- Purpose: to place 32 magnets evenly on a steel ring while their adhesive cures. It stays in the motor afterwards.
- Steel ring: 159.6 to 203 mm diameter, flat.
- Magnets: 2.5 mm thick trapezoids from 85 to 100 mm radius, with parallel gaps of 2 mm; the first centre lies at 5.625°. Neighbours have opposite poles and pull at each other.
- Eight M2.5 screws on a 165 mm circle from 22.5°, and two 2.5 mm pins at 45° and 135°, pass through the steel ring; the pins stand 0.7 mm out of it. The screws' button heads, 4.7 mm across and 1.4 high, bear on this part.
- Coils lie close beyond the magnets' free faces, so nothing may stand higher than those.
- It must not short-circuit the flux.
- Yearly need: 150.

A steel spacer would lead flux from one magnet straight to the next, so this is aluminium, 5052 sheet. One millimetre is enough to stop magnets that are 2.5 thick, and it stays well below their faces. The screw heads on it reach 1 + 1.4 = 2.4 mm, only 0.1 below those faces, so a thicker sheet won't do. The profile is flat, which suits laser cutting.

Each tooth is 1.4 mm wide in a 2 mm gap, leaving 0.3 on either side for the cut edge and the magnet's tolerance. The slots start at 84.7 mm radius, 0.3 inside the magnets, and are open at the rim.

The teeth hang on an inner band 4.9 mm wide. All ten holes are 2.9 mm and lie in line with teeth, where the band has most metal around them. The pins' ends enter two of these holes.

Bore and rim match the steel ring, so the two can be bonded flush, without a separate locating feature. That centres the part but leaves it free to turn; lining up its holes with the steel ring's sets the angle.

The part in build123d (millimetres):

```python
"""Magnet comb."""

from math import cos, radians, sin, tan
from build123d import *

CUT_PLAY = 0.3  # round each laser-cut edge
BOSS_R = 79
GROOVE_R = BOSS_R + 0.8
SCREW = 2.5  # the usual screw of the stage
MAGNETS = 32
YOKE_IN_R, YOKE_OUT_R, COMB_T = GROOVE_R, 101.5, 1
YOKE_SCREW_R = 82.5
YOKE_SCREWS = 8
YOKE_PIN_ANGLES = (45, 135)  # not opposite, so that the magnet ring fits one way only
MAGNET_R, MAGNET_LONG, MAGNET_GAP = 92.5, 15, 2
MAGNET_START = 180 / MAGNETS  # screws and pins lie between two magnets
CLEAR = {2: 2.4, 2.5: 2.9, 3: 3.4}


def polar(r, angle):
    return r * cos(radians(angle)), r * sin(radians(angle))


def angles(count, start=0):
    return [start + 360 * k / count for k in range(count)]


def bolt_circle(r, count, start=0):
    return [polar(r, a) for a in angles(count, start)]


YOKE_HOLES = bolt_circle(YOKE_SCREW_R, YOKE_SCREWS, 180 / YOKE_SCREWS)
YOKE_PINS = [polar(YOKE_SCREW_R, a) for a in YOKE_PIN_ANGLES]


def at(points, z):
    return Locations([(x, y, z) for x, y in points])


def ring(inner, outer):
    with BuildSketch() as face:
        Circle(outer)
        Circle(inner, mode=Mode.SUBTRACT)
    return face.sketch


def sector(r, long, count, gap):
    """One of count trapezoids that lie round a circle of radius r with a gap between them."""
    half = lambda x: (r + x) * tan(radians(180 / count)) - gap / 2
    with BuildSketch() as face:
        Polygon(*[(x, side * half(x)) for x, side in ((-long / 2, -1), (long / 2, -1), (long / 2, 1), (-long / 2, 1))], align=None)
    return face.sketch


with BuildPart() as comb:
    with BuildSketch():
        add(ring(YOKE_IN_R, YOKE_OUT_R))
        with PolarLocations(MAGNET_R + 1, MAGNETS, MAGNET_START):
            add(sector(MAGNET_R + 1, MAGNET_LONG + 2 + 2 * CUT_PLAY, MAGNETS, MAGNET_GAP - 2 * CUT_PLAY), mode=Mode.SUBTRACT)
    extrude(amount=COMB_T)
    with at(YOKE_HOLES + YOKE_PINS, COMB_T):
        Hole(CLEAR[SCREW] / 2)

result = comb.part
```
